Two cameras sit back to back on the lift axis of a robot, one reading codes on the floor and one reading codes overhead. Design the plate that holds them.

It lies on a fixed round seat with a 152 mm opening, inside a ring of 196 mm bore. The seat has four M4 threads at 87 mm radius, at 0, 90, 180 and 270°.

All boards are 70 mm square, with holes on a 58 mm square, and stand on M3 spacers with 6 mm studs. Above the plate are an image board and a camera board, square to the axes. Below it is one camera board, turned by 45°.

A 5 mm cable comes up from below at about 45° to reach the image board, and a ribbon goes down to the lower camera. Both need protected edges. The boards weigh little, but must not shift as the robot jolts over floor joints. 10,000 a year.

A flat disc does the whole job, so it is blanked and pierced from galvanised sheet. It is 188 mm across, which leaves 4 mm all round inside the ring and still covers the four screws.

The sheet is 3 mm thick so that the spacers can screw straight into it. An M3 thread has six turns there, and no nuts are needed between the boards.

The upper four spacer holes lie on the diagonals and the lower four on the axes, all 41 mm from the centre. The lower board is turned for that reason: the two sets of studs never meet.

Two 20 mm holes for rubber grommets lie at 62 mm radius, at 45° and 225°. There they clear the spacers and stay within the seat's opening. One passes the cable, the other the ribbon.

The model, in FreeCAD:

```python
"""Camera plate."""

import math
import FreeCAD as App
import Part
from FreeCAD import Vector

CABLE_HOLE_ANGLE = 52
CAMERA_PLATE_R = 94
CAMERA_PLATE_T = 3
CAMERA_SCREW_R = 87
CAMERA_CABLE_R = 62
CAMERA_PITCH = 58


def sin(angle):
    return math.sin(math.radians(angle))


def cos(angle):
    return math.cos(math.radians(angle))


def polar(r, angle):
    return r * cos(angle), r * sin(angle)


def put(place, x, y):
    """The point x, y of something that stands at place: x, y and a turn."""
    return place[0] + x * cos(place[2]) - y * sin(place[2]), place[1] + x * sin(place[2]) + y * cos(place[2])


CAMERA_SCREWS = [polar(CAMERA_SCREW_R, 90 * k) for k in range(4)]
UPPER_SPACERS = [(x * CAMERA_PITCH / 2, y * CAMERA_PITCH / 2) for x in (1, -1) for y in (1, -1)]
LOWER_SPACERS = [put((0, 0, 45), *at) for at in UPPER_SPACERS]
CAMERA_CABLE_HOLES = [polar(CAMERA_CABLE_R, angle) for angle in (CABLE_HOLE_ANGLE - 7, CABLE_HOLE_ANGLE + 173)]
CAMERA_CABLE_D = 20
CAMERA_SCREW_HOLE_D = 4.5

plate = Part.makeCylinder(CAMERA_PLATE_R, CAMERA_PLATE_T)
holes = []
for d, places in ((CAMERA_SCREW_HOLE_D, CAMERA_SCREWS), (3, UPPER_SPACERS + LOWER_SPACERS), (CAMERA_CABLE_D, CAMERA_CABLE_HOLES)):
    for x, y in places:
        holes.append(Part.makeCylinder(d / 2, CAMERA_PLATE_T + 2, Vector(x, y, -1)))

result = plate.cut(holes)
Part.show(result)
```
